Design the sheet for the stator core of a ten-pole, 1 kW servo motor. The stack is 69 mm long and carries twelve coils, each wound round its own tooth by a needle with 45 turns of 0.65 mm wire.

All sizes are from the motor's axis. The aluminium frame's bore is 83 mm and goes on hot; it must grip by 0.1 mm on the diameter. A 4 mm pin in the frame reaches in to 39 mm radius. It guides the stack in and takes 9.55 N m when the frame has grown. The rotor is 47.5 mm across and needs 0.75 mm of air all round. It puts up to 0.9 T into the gap, at 500 Hz at top speed.

Each tooth has a plastic end piece at both ends of the stack, each with a 2 mm peg, 2.5 mm long, at 35.8 mm radius. The stack must leave the press in one piece. At 12,000 motors a year, expect well over a million sheets.

Over a million sheets a year justify a progressive die, and 0.5 mm M400-50A is an ordinary grade for it. The stack takes 138. A thinner sheet would lose less at 500 Hz but needs more strokes.

The ring is 83.1 mm outside for the frame's grip, with a 49 mm bore for the air gap. Each tooth is 7 mm wide. The tooth pitch at the bore is 12.8 mm, so the tooth sees 0.9 × 12.8 / 7 = 1.65 T, close to what the steel carries well. But the end piece's hole leaves only 5 mm of the tooth's root, where the same flux would need 0.9 × 12.8 / 5 = 2.3 T; the steel saturates at about 2 T, so a hole in every sheet would choke the rotor's flux. Only the six sheets at each end of the stack have it, which are 3 mm deep and take the 2.5 mm peg; the other 126 keep the full tooth. At 2 T the twelve carry 13% less than the rotor offers them, about 1% of the whole stack's flux. The ring behind the slots is 4.3 mm at its thinnest and takes half of each tooth's flux.

The tooth tips widen to 10.4 mm and leave a mouth of about 2.8 mm for the needle. Six half-sheared pegs, 1.6 mm across, lock each sheet into the next. They sit behind alternate teeth, where the ring is widest. In every sheet, they would also lock each stack to the next one in the die; in the sheet at the peg end of every stack, the six are therefore punched right through as 1.6 mm holes. A notch 4.04 mm wide runs on the pin, and in the twelve end sheets each tooth has a 2 mm hole for its end piece. One die makes all three kinds of sheet, and switches the punches for these holes by count. The program builds all three and shows the commonest.

CAD program (CadQuery, mm):

```python
"""Lamination."""

from math import cos, radians, sin, tan
import cadquery as cq

FIT = 0.04  # the notch is this much wider than the pin
PLAY = 0.2  # from the pin's end to the notch's floor; the cut also starts this far outside the frame's bore
SQUARE = 90
SHEET_T = 0.5
STATOR_D, STATOR_BORE, SHRINK = 83, 49, 0.1
LOCKS, LOCK_R, LOCK_D, LOCK_H = 6, 39.6, 1.6, 0.25  # half-sheared pegs that lock each sheet into the next
PIN_D = 4
PIN_L = 6
TEETH, TOOTH_W, SLOT_FLOOR = 12, 7, 36
SHOE_W, SHOE_TIP, SHOE_ROOT = 10.4, 25.2, 26.3


def polar(r, angle):
    return r * cos(radians(angle)), r * sin(radians(angle))


def circle_of(r, count, first=0):
    return [polar(r, first + k * 360 / count) for k in range(count)]


LOCK_PEGS = circle_of(LOCK_R, LOCKS, 360 / TEETH)


def slot_plan():
    """The slot between the tooth at 0 and the next one."""
    half = 180 / TEETH
    side = [
        (SLOT_FLOOR, TOOTH_W / 2),
        (SHOE_ROOT, TOOTH_W / 2),
        (SHOE_TIP, SHOE_W / 2),
        (STATOR_BORE / 2 - 2, SHOE_W / 2 - 0.5),
    ]
    c, s = polar(1, 2 * half)
    return [
        (SLOT_FLOOR, SLOT_FLOOR * tan(radians(half))),
        *side,
        *((x * c + y * s, x * s - y * c) for x, y in reversed(side)),
    ]


def pin_notch():
    floor, rim, half = PIN_L + PLAY - SQUARE / 2, -STATOR_D / 2 - PLAY, (PIN_D + FIT) / 2
    return [(floor, half), (rim, half), (rim, -half), (floor, -half)]


def make_lamination():
    lamination = (
        cq.Workplane("XY")
        .circle((STATOR_D + SHRINK) / 2)
        .circle(STATOR_BORE / 2)
        .extrude(SHEET_T)
    )
    slot = cq.Workplane("XY").polyline(slot_plan()).close().extrude(SHEET_T)
    for k in range(TEETH):
        lamination = lamination.cut(slot.rotate((0, 0, 0), (0, 0, 1), k * 360 / TEETH))
    lamination = lamination.cut(cq.Workplane("XY").polyline(pin_notch()).close().extrude(SHEET_T))

    # a peg behind, a pit in front
    locks = cq.Workplane("XY").pushPoints(LOCK_PEGS).circle(LOCK_D / 2).extrude(LOCK_H)
    return lamination.union(locks.translate((0, 0, SHEET_T))).cut(locks)


middle_sheet = make_lamination()  # 126 in each stack

result = middle_sheet
```
